- Links the tail of a robot arm's shoulder servo to the fork of its elbow joint.
- Datum: the fork's seat, z = 0, on the arm's centreline. The servo's axis is parallel to x, and its tail end faces the seat.
- The servo's tail is 32 mm wide along x. At each side a flange 4.5 mm thick carries M2 threads at y = ±8, 2.5 mm from the tail end. Between the flanges the case ends 3.7 mm further back. From 6 mm off the tail end, a panel 20 mm wide along y stands 2 mm proud of each side.
- The fork has four 2.3 mm holes on a 16 mm circle, at 0°, 90°, 180° and 270°, for M2 screws from its side.
- Worst load: 0.9 N·m about x, with 350 g held at full reach.
- Every millimetre between servo and fork adds to the shoulder's load.
- One per arm, 5 a year.

The part is a short U. A 3 mm back lies between servo and fork, and two tabs 2.4 mm thick embrace the servo's 32 mm tail with 0.1 mm to spare on each side. Two M2 screws go through each tab. The bending load becomes a couple over their 16 mm spacing: 0.9 / 0.016 = 56 N, or 28 N a screw.

A 3 mm back is too thin for 4 mm threaded inserts. The servo's case is recessed between its flanges, so a block fills that space and brings the middle to 6.5 mm. The inserts get their depth there without moving the fork further out. Their four holes lie on the fork's 16 mm circle.

It is printed solid in PLA on its flat back. The tabs rise straight from the bed and need no supports.

The part in FreeCAD (millimetres):

```python
"""Saddle. Its back takes the inserts for the fork's four screws."""

import math
import FreeCAD as App
import Part
from FreeCAD import Vector

GAP = 0.2  # between the block and the servo's case
AX_TAIL = 38.5
AX_CORE_TAIL = 34.8
AX_FACE = 16
AX_HORN_PCD = 16
AX_LUG_T = 4.5
AX_TAIL_HOLES = [(-8, -36), (8, -36)]
SADDLE_T, SADDLE_TAB_T, SADDLE_TAB_H, SADDLE_W = 3, 2.4, 5.5, 24
M2_CLEAR = 2.3
M2_INSERT_D = 3


def circle_of(diameter, count=4, start=0):
    angles = [math.radians(start + 360 * k / count) for k in range(count)]
    return [(diameter / 2 * math.cos(a), diameter / 2 * math.sin(a)) for a in angles]


def centred_box(length, width, height, z=0):
    """A box centred on the Z axis, standing on z."""
    return Part.makeBox(length, width, height, Vector(-length / 2, -width / 2, z))


def saddle_blank():
    """Takes a large servo's tail between two tabs; its back is z = 0."""
    inner, block = AX_FACE + 0.1, SADDLE_T + AX_TAIL - AX_CORE_TAIL - GAP
    length, height = 2 * (inner + SADDLE_TAB_T), SADDLE_T + SADDLE_TAB_H
    saddle = centred_box(length, SADDLE_W, height)
    top_edges = [
        e for e in saddle.Edges
        if e.BoundBox.XLength > length / 2 and e.CenterOfMass.z > height / 2
    ]
    saddle = saddle.makeFillet(2.5, top_edges)
    saddle = saddle.cut(centred_box(2 * inner, SADDLE_W, SADDLE_TAB_H, SADDLE_T))

    # the holes go through the tabs only, so they come before the block
    tab_holes = [
        Part.makeCylinder(
            M2_CLEAR / 2, length, Vector(-length / 2, x, SADDLE_T + AX_TAIL + y), Vector(1, 0, 0)
        )
        for x, y in AX_TAIL_HOLES
    ]
    saddle = saddle.cut(tab_holes)
    saddle = saddle.fuse(centred_box(2 * (AX_FACE - AX_LUG_T - 0.3), SADDLE_W, block))
    return saddle.removeSplitter()


blank = saddle_blank()
inserts = [
    Part.makeCylinder(M2_INSERT_D / 2, SADDLE_T + SADDLE_TAB_H, Vector(x, y, 0))
    for x, y in circle_of(AX_HORN_PCD)
]

result = blank.cut(inserts)
Part.show(result)
```
